- Keeps dust and splashes out of the running gap between two links of a robot arm.
- Datum: the turning housing's machined aluminium face, z = 0, about 89 mm across.
- The still link's face is at z = 1.2 and is 86 mm across.
- A round flange of 78.93 mm belongs to the still link and stands out of its face as far as z = 0.5.
- A rubber band on the still link, 86 to 88.4 mm across, reaches to z = 0.7 and can press on this piece.
- The housing turns at up to 180°/s, either way, without lubrication.
- 8,000 a year.

The ring has to rub dry on aluminium for years, at 3.14 rad/s × 44 mm = 0.14 m/s. Acetal slides well without grease and is kind to the metal face. At this volume I mould it.

It is 1.0 mm thick in a 1.2 mm gap, so the two hard faces can never clamp it. The rubber band reaches 0.3 mm into its thickness and pushes it lightly on the turning face; that contact is the seal.

The bore is 79.3 mm, about 0.2 mm clear of the flange all round. The flange reaches halfway through the ring, which is thus centred but free to settle flat. The outside is 88.2 mm, so the band bears on it over almost its full wall and the gap is hidden from outside. The section is a plain rectangle, with nothing to hold dirt.

The model, in CadQuery:

```python
"""Large cover ring."""

import cadquery as cq

COVER_RING = 1.0  # the ring that closes the running gap between two links
BAND_STEP = 1.0
SOCKET_WALL = 3.5

port_d = 88
seat_d = port_d - 2 * BAND_STEP
socket_d = seat_d - 2 * SOCKET_WALL


def make_ring(bore, d, height):
    return cq.Workplane("XY").circle(d / 2).circle(bore / 2).extrude(height)


result = make_ring(socket_d + 0.3, port_d + 0.2, COVER_RING)
```
